This is a cross frame in a drone's body, under the front edge of the wing deck. It holds the thin shell in shape and ties deck, battery floor and pack rails together. Heights are below the deck's underside, and widths are from the middle.

- Shell inside: about 276 mm wide at 0, 246 at 55 and 180 at 131; keel at 177. A seam tape 24 mm wide runs along the keel, where water must also drain.
- Battery floor: 154 wide, 4 thick, top at 127. Packs 154 wide and 88 high slide through above it, with leads on top that take up 5.5 more.
- Two upright rails, 4 thick and 14 high, at 64 either side, lower edge at 38.5.
- Two flat rails, 4 thick and 14 wide, inner edges at 77.5 either side, mid-thickness at 95.
- Seven leads, up to 6.2 thick, at 14 down: 22, 48 and 80 either side, and 104 to the right.
- Four leads, 3 thick, along the flanks: two on each side, 94 to 100 from the middle and 39 to 47 down.

A hard landing puts about 100 N on it through the floor. 150 a year.

Everything that meets this frame does so square to its plane, so it can be a flat plate. I laser-cut it from 4 mm birch plywood, which is light, glues well to the shell and needs no tool.

The top edge is straight and bonds under the deck. The bay opening is 157 mm wide, 3 more than the packs, and its lower edge carries the floor. Higher up, the opening widens to 216 mm to save weight and to let the flank leads through. What remains above is a bar 29 mm deep, and the seven leads pass through it in 12 mm holes, with 8 mm or more of wood above and below.

The rails sit in notches with 0.2 mm of play, so they line themselves up while the glue sets. At the keel a notch 48 mm wide clears the tape and lets water run past. The outline follows the shell with room for a 0.15 mm glue line.

CAD program (OpenSCAD, mm):

```openscad
// Front frame, lying flat: the drone's y (left) and z (up) are drawn as x and y. The deck's underside is at z = 15, so a height in the brief is 15 - z.

$fn = 96;
eps = 0.01;

POD_WALL = 1.3;
GLUE = 0.15;  // epoxy line
TAPE = 24;
SLIP = 0.2;  // play in slots and sockets
// The pod's sections around the frame: x, half width, low, mid, high, exponents above and below
POD = [[-78, 139, -151, 19, 64, 2.2, 3.5], [52, 142, -161, 22, 72, 2.2, 3.5],
       [177, 139, -165, 19, 76, 2.2, 3.5], [291, 129, -166, 3, 78, 2.2, 3.5]];
POD_LEAN = [0.12, 0.25, 0.04];  // the flanks lean in from the chine, above and below; the belly rises from the keel, for draft

DECK_Z = 21;
PLY_T = 4;
DECK_T = 6;
FRONT_FRAME_X = 104;
FLOOR_Z = -112;
FLOOR_HALF = 77;
CRUISE_PACK = [132, 76, 88];
RAIL = 14;
// (y, z) of the edges between which the cruise packs slide
TOP_RAIL = [64, FLOOR_Z + CRUISE_PACK[2] + 0.5];
SIDE_RAIL = [FLOOR_HALF + 0.5, -80];
BAR_Z = -14;
MAINS_Z = 1;
// y of the leads; all but the last have a twin on the other side
LIFT_SOCKET_Y = 22;
CRUISE_SOCKET_Y = [48, 80];
PAYLOAD_SOCKET_Y = -104;
BAY_WIDTH = 2 * FLOOR_HALF + 3;

function blend(p, q, g, h) = p * q > 0 ? 3 * (g + h) / ((2 * h + g) / p + (h + 2 * g) / q) : 0;

// The row at x, between the two middle rows, on curves that pass through the given rows and never overshoot them.
function row_at(rows, x) =
    let (steps = [for (i = [0:2]) rows[i + 1][0] - rows[i][0]],
         rates = [for (i = [0:2]) (rows[i + 1] - rows[i]) / steps[i]],
         slopes = [for (i = [0:1]) [for (j = [0:6]) blend(rates[i][j], rates[i + 1][j], steps[i], steps[i + 1])]],
         h = steps[1],
         t = (x - rows[1][0]) / h)
    (1 + 2 * t) * (1 - t) * (1 - t) * rows[1] + t * (1 - t) * (1 - t) * h * slopes[0]
    + t * t * (3 - 2 * t) * rows[2] + t * t * (t - 1) * h * slopes[1];

// Points at even steps from the widest line to the centre plane.
function quarter(row, upper, count) =
    let (half = row[1],
         mid = row[3],
         rise = (upper ? row[4] : row[2]) - mid,
         n = upper ? row[5] : row[6],
         lean = POD_LEAN[upper ? 0 : 1] * abs(rise),
         keel = upper ? 0 : POD_LEAN[2],
         fine = [for (k = [0:200])
             let (up = pow(sin(k * 90 / 200), 2 / n),
                  out = pow(cos(k * 90 / 200), 2 / n),
                  y = (half - lean * up) * out)
             [y, mid + (rise + keel * y) * up]],
         run = [for (i = 0, s = 0; i <= 200; s = s + norm(fine[min(i + 1, 200)] - fine[i]), i = i + 1) s],
         ys = [for (i = [0:200]) [run[i], fine[i][0]]],
         zs = [for (i = [0:200]) [run[i], fine[i][1]]])
    [for (k = [0:count]) let (s = run[200] * k / count) [lookup(s, ys), lookup(s, zs)]];

// The upper or the lower curve of the section at x as (y, z), from left to right, a wall's thickness inside the skin.
function outline(x, upper, wall, count = 9) =
    let (points = quarter(row_at(POD, x), upper, count),
         before = quarter(row_at(POD, x - 0.5), upper, count),
         after = quarter(row_at(POD, x + 0.5), upper, count),
         side = upper ? 1 : -1,
         inner = [for (k = [0:count])
             let (way = points[min(k + 1, count)] - points[max(k - 1, 0)],
                  normal = k == 0 ? [1, 0] : k == count ? [0, side] : side * [way[1], -way[0]] / norm(way),
                  flare = (after[k] - before[k]) * normal)
             points[k] - normal * wall * norm([1, flare])])
    concat(inner, [for (k = [count - 1:-1:0]) [-inner[k][0], inner[k][1]]]);

// Tangents that give the curve through p a steady curvature; each round brings them closer.
function tangents(p, m, rounds = 50) =
    let (n = len(p) - 1)
    rounds == 0 ? m :
    tangents(p, [for (i = [0:n])
        i == 0 || i == n ? m[i] : (3 * (p[i + 1] - p[i - 1]) - m[i - 1] - m[i + 1]) / 4], rounds - 1);

// A smooth curve through the points p, without its last point.
function spline(p, steps = 16) =
    let (n = len(p) - 1,
         first = (-11 * p[0] + 18 * p[1] - 9 * p[2] + 2 * p[3]) / 6,
         last = (11 * p[n] - 18 * p[n - 1] + 9 * p[n - 2] - 2 * p[n - 3]) / 6,
         m = tangents(p, [for (i = [0:n]) i == 0 ? first : i == n ? last : (p[i + 1] - p[i - 1]) / 2]))
    [for (i = [0:n - 1], j = [0:steps - 1])
        let (t = j / steps)
        (1 + 2 * t) * (1 - t) * (1 - t) * p[i] + t * (1 - t) * (1 - t) * m[i]
        + t * t * (3 - 2 * t) * p[i + 1] + t * t * (t - 1) * m[i + 1]];

// Height of the pod's inner face on the centre plane.
function keel_height(x, wall) =
    let (flare = row_at(POD, x + 0.5)[2] - row_at(POD, x - 0.5)[2])
    row_at(POD, x)[2] + wall * norm([1, flare]);

// A frame's outline in (y, z), taken on its smaller face.
module frame_face(x, thickness) {
    above = outline(x + thickness / 2, true, POD_WALL + GLUE);
    below = outline(x + thickness / 2, false, POD_WALL + GLUE);
    polygon(concat(spline(above), spline([for (i = [len(below) - 1:-1:0]) below[i]])));
}

module opening(width, low, high, radius = 0, y = 0) {
    translate([y, (low + high) / 2])
        if (radius > 0)
            offset(r = radius) square([width - 2 * radius, high - low - 2 * radius], center = true);
        else
            square([width, high - low], center = true);
}

module rail_notches() {
    for (s = [1, -1]) {
        opening(PLY_T + SLIP, TOP_RAIL[1] - 1, TOP_RAIL[1] + RAIL + 0.1, y = s * TOP_RAIL[0]);
        opening(RAIL + SLIP, SIDE_RAIL[1] - PLY_T / 2 - 0.1, SIDE_RAIL[1] + PLY_T / 2 + 0.1,
                y = s * (SIDE_RAIL[0] + RAIL / 2));
    }
}

// Lets the keel's tape and water pass under a frame.
module keel_notch(x) {
    opening(2 * TAPE, -200, keel_height(x, POD_WALL) + 3);
}

module lead_holes() {
    for (y = [LIFT_SOCKET_Y, -LIFT_SOCKET_Y, each CRUISE_SOCKET_Y, each -CRUISE_SOCKET_Y, PAYLOAD_SOCKET_Y])
        translate([y, MAINS_Z]) circle(d = 12);
}

// A plywood frame, cut off at the level top.
linear_extrude(height = PLY_T, center = true)
    difference() {
        frame_face(FRONT_FRAME_X, PLY_T);
        translate([-200, DECK_Z - DECK_T]) square([400, 200]);
        opening(BAY_WIDTH, FLOOR_Z - PLY_T, -40);
        opening(2 * FLOOR_HALF + 62, -64, BAR_Z, 10);
        opening(90, -148, -127, 10);
        keel_notch(FRONT_FRAME_X);
        rail_notches();
        lead_holes();
    }
```
